Twelve coils stand in a circle at the rear of a servo motor's stator. This part joins them into three phases and takes the three phase cores of the supply lead, which arrives at 0°. The lead's fourth core, the earth, goes to the housing.

Interfaces, from the motor's axis:
- twelve insulators carry it at radius 24 to 25.3 mm, at 15°, 45° and so on
- each has a guide peg of 1.1 mm at radius 24.7, standing 3 mm above that support
- each coil ends on two pins, 0.5 mm square, 16.7 mm out along the tooth and 2.4 mm either side of its centreline; they reach 2.4 mm above the support
- a 14.5 mm shaft turns through the middle; the metal housing around it is 51.2 mm in diameter

It carries 2.5 A continuously and 8 A in bursts, close to windings at up to 130 °C. The amplifier that feeds it runs on 200 V, so live metal keeps at least 1.5 mm of air and 2 mm of creepage from the housing. All 24 pins must enter together, without being lined up one by one. 50,000 a year.

Twenty-four joints in a flat circle suit a printed board better than loose wires. It is high-temperature FR4, 1.6 mm thick, in four layers: one for each phase and one for the star point.

The outside is 50 mm, which rests on the insulators and clears the housing by 0.6 mm. That gap is too small for live metal, so on all four layers the copper stops 1.5 mm inside the rim, at radius 23.5. It is then 2.1 mm from the housing, and still 2 mm when the board takes up its 0.1 mm of play on the pegs. The phase holes keep room for a pad 0.4 mm wide all round. The 23 mm bore clears the shaft by more than 4 mm all round.

A 0.5 mm square pin measures 0.71 across its corners, so the pin holes are 1.0 mm. The pegs stand 0.6 mm higher than the pins and find the board first. They enter twelve notches 1.3 mm wide, open to the rim, which turn the board into place before any pin touches it. The pins then stand 0.8 mm through for soldering.

Three 1.2 mm holes for the phase cores lie at radius 22.5, at -30°, 0° and 30°. That is on the lead's side and between the notches.

The model, in build123d:

```python
"""Connection ring."""

from math import cos, radians, sin
from build123d import *

TEETH = 12
PEG_X = 24.7
PEG_D = 1.1
TERMINAL_X = 16.7
TERMINAL_Y = 2.4
RING_OD, RING_ID, BOARD_T = 50, 23, 1.6
PHASE_R, PHASE_ANGLES, PHASE_HOLE, TERMINAL_HOLE = 22.5, (-30, 0, 30), 1.2, 1
TERMINALS = [(TERMINAL_X, -TERMINAL_Y), (TERMINAL_X, TERMINAL_Y)]
TOOTH_ANGLES = [360 / TEETH * (k - 0.5) for k in range(TEETH)]
CUT = Mode.SUBTRACT


def polar(r, angle):
    return r * cos(radians(angle)), r * sin(radians(angle))


def coil_ends(angle):
    """Where the pins for the start and the finish of that tooth's coil stand."""
    return [tuple(Vector(pin).rotate(Axis.Z, angle))[:2] for pin in TERMINALS]


with BuildPart() as part:
    with BuildSketch():
        Circle(RING_OD / 2)
        Circle(RING_ID / 2, mode=CUT)
        with Locations([end for a in TOOTH_ANGLES for end in coil_ends(a)]):
            Circle(TERMINAL_HOLE / 2, mode=CUT)
        with PolarLocations(PEG_X + 1, TEETH, TOOTH_ANGLES[0]):  # notches for the insulators' pegs
            SlotCenterToCenter(2, PEG_D + 0.2, mode=CUT)
        with Locations([polar(PHASE_R, a) for a in PHASE_ANGLES]):
            Circle(PHASE_HOLE / 2, mode=CUT)
    extrude(amount=BOARD_T)

result = part.part
```
